Dust must be kept out of a ball nut's drive end, and the same piece is the slider's buffer at the end of its stroke. It is bonded to a steel plate 43.6 mm wide, with a 17 mm hole. 20,000 a year.

Seen from outside, measured from the plate's outer face and the screw's axis:
- Plate outline: 43.6 mm wide from 10.9 mm below the axis to 6.3 mm above it, then 23 mm wide up to 14.5 mm above; at the bottom it narrows to 20 mm at 15.1 mm below. Corners 1.2 mm radius.
- Screw: 15 mm, with one ball groove down to 6.12 mm radius. At the plate the groove lies 240° counter-clockwise from 3 o'clock; it turns 30° further for each millimetre outward.
- Rail races: 2.0 mm radius, centres ±23.5 mm across and 7 mm below the axis, each with a groove 1.5 mm wide, 2.6 mm out from its centre.
- Screw heads on the plate: 5.6 mm wide, 2.4 mm high, at ±16 mm, 0.5 mm above the axis.
- End stop: flat, with a 20 mm mouth; 550 N.
- Room: 8 mm outward.
- Grease; very low drag.

Grease calls for nitrile rubber, moulded straight onto the plate.

A short stiff lip would drag, so this one is a cone 4.2 mm long and 0.8 mm thick that bends. Its 14.8 mm bore is 0.1 mm tight on each side. A round lip would leave the ball groove open, so part of the lip reaches in to 6.1 mm radius and touches the groove's root. The lip's edge is centred 3.8 mm out, where the groove has turned to 240 + 3.8 × 30 = 354°, so the wiper sits there.

Tongues 0.8 mm thick fill the rail's races and their grooves. They are thin so that they fold easily.

The buffer is a collar, 23 mm outside and 19 mm inside, standing 6.5 mm off the plate. At 550 N its wall bears 4.2 MPa. It stands 4.1 mm higher than the screw heads, so rubber meets the stop first.

The part in build123d (millimetres):

```python
"""Nut seal. For the main slider's drive side.

Seen from outside, x points right, y up and z outward from the plate's outer face. The screw's axis lies at x = 0, y = 24.
"""

import math
from build123d import *

AXIS_Z = 24
LEAD_IN = 0.5  # radius on the collar's outer edges
RELIEF_W, RELIEF_DEPTH = 1.5, 2.6  # groove at the bottom of a rail race: its width, and its depth from the race's centre
RACE_X = 23.5
RACE_Z = 17
LEAD = 12  # right hand, one start; an ISO 3408-2 lead
NUT_TURNS = 1.5
BODY_L = 59
BELLY_X = 10
WINDOW_Y = 15
STACK_X = 16
STACK_Z = 24.5
CAP_T = 12
PLATE_T = 1
FACING_T = 1.5
COLLAR_L = 5
COLLAR_D = 23
COLLAR_STEP_D, COLLAR_STEP_L = 25, 1.5
SEAL_W = 43.6
TOWER_W, TOWER_Z, SHOULDER_Z, STACK_R = 23, 38.5, 30.3, 1.2
STACK_BELLY_Z, STACK_BILGE_Z = 8.9, 13.1
LIP_LUG_R = 2.15
SLEEVE_L = 7.5
COLLAR_BORE = 19
HEAD_ROOM = 6.4
LIP_BORE, LIP_ROOT_D, LIP_T, LIP_L = 14.8, 16, 0.8, 4.2  # a long conical lip that bends: it presses with about 0.5 N in all
WIPER_REACH, WIPER_R = 6.1, 24  # the arc of the lip that fills the screw's groove
STACK_T = CAP_T + SLEEVE_L + PLATE_T
UP = (Align.CENTER, Align.CENTER, Align.MIN)
SIDES = (1, -1)


def both_sides(half):
    return [*half, *[(-x, z) for x, z in reversed(half)]]


def turned(profile):
    """A solid of revolution about Z through the points (radius, z)."""
    with BuildPart() as solid:
        with BuildSketch(Plane.XZ):
            Polygon(*profile, align=None)
        revolve(axis=Axis.Z)
    return solid.part


CIRCUIT_Y = WINDOW_Y - NUT_TURNS * LEAD / 2  # the balls enter the thread here, on the +x side


def stack_corners(width):
    return both_sides([(BELLY_X, STACK_BELLY_Z), (width / 2, STACK_BILGE_Z), (width / 2, SHOULDER_Z), (TOWER_W / 2, SHOULDER_Z), (TOWER_W / 2, TOWER_Z)])


def stack_outline(width):
    """The stepped outline that the steel plate and its rubber share."""
    with BuildSketch() as outline:
        Polygon(*stack_corners(width), align=None)
        fillet(outline.vertices(), STACK_R)
    return outline.sketch


def seal_blank():
    """The rubber facing with its lip still closed. Thin tongues wipe the races, and the collar is the buffer at the end of the stroke."""
    outline, top = stack_outline(SEAL_W), FACING_T + COLLAR_L
    root, tip, under = LIP_ROOT_D / 2, LIP_BORE / 2, LIP_L - LIP_T
    lean = (root - tip) / under
    back = root + LIP_T * math.hypot(1, lean)
    inside = turned([(0, 0), (root, 0), (tip, under), (0, under)])
    outside = turned([(0, LIP_L), (back - lean * LIP_L, LIP_L), (back - lean * LIP_T, LIP_T), (COLLAR_BORE / 2, LIP_T), (COLLAR_BORE / 2, top), (0, top)])
    with BuildPart() as seal:
        extrude(outline, amount=FACING_T)
        with BuildSketch(), Locations((0, RACE_Z)):
            SlotCenterToCenter(2 * RACE_X, 2 * LIP_LUG_R)
            SlotOverall(2 * (RACE_X + RELIEF_DEPTH), RELIEF_W)
        extrude(amount=LIP_T)
        with Locations((0, AXIS_Z)):
            for d, length in ((COLLAR_STEP_D, COLLAR_STEP_L), (COLLAR_D, COLLAR_L)):
                Cylinder(d / 2, FACING_T + length, align=UP)
                fillet(seal.edges().sort_by(Axis.Z)[-1], LEAD_IN)
            add([inside, outside], mode=Mode.SUBTRACT)
        with Locations(*[(s * STACK_X, STACK_Z) for s in SIDES]):
            Hole(HEAD_ROOM / 2)
    return seal.part


leg = BODY_L / 2 + CIRCUIT_Y

blank = seal_blank()
groove = 360 * (leg + STACK_T + LIP_L - LIP_T / 2) / LEAD
with BuildPart() as seal:
    add(blank)
    with BuildSketch(), Locations((0, AXIS_Z)):
        Circle(LIP_BORE / 2)
        with PolarLocations(WIPER_R - WIPER_REACH, 1, groove + 180):
            Circle(WIPER_R, mode=Mode.INTERSECT)
    extrude(amount=LIP_L, mode=Mode.SUBTRACT)

result = seal.part
```
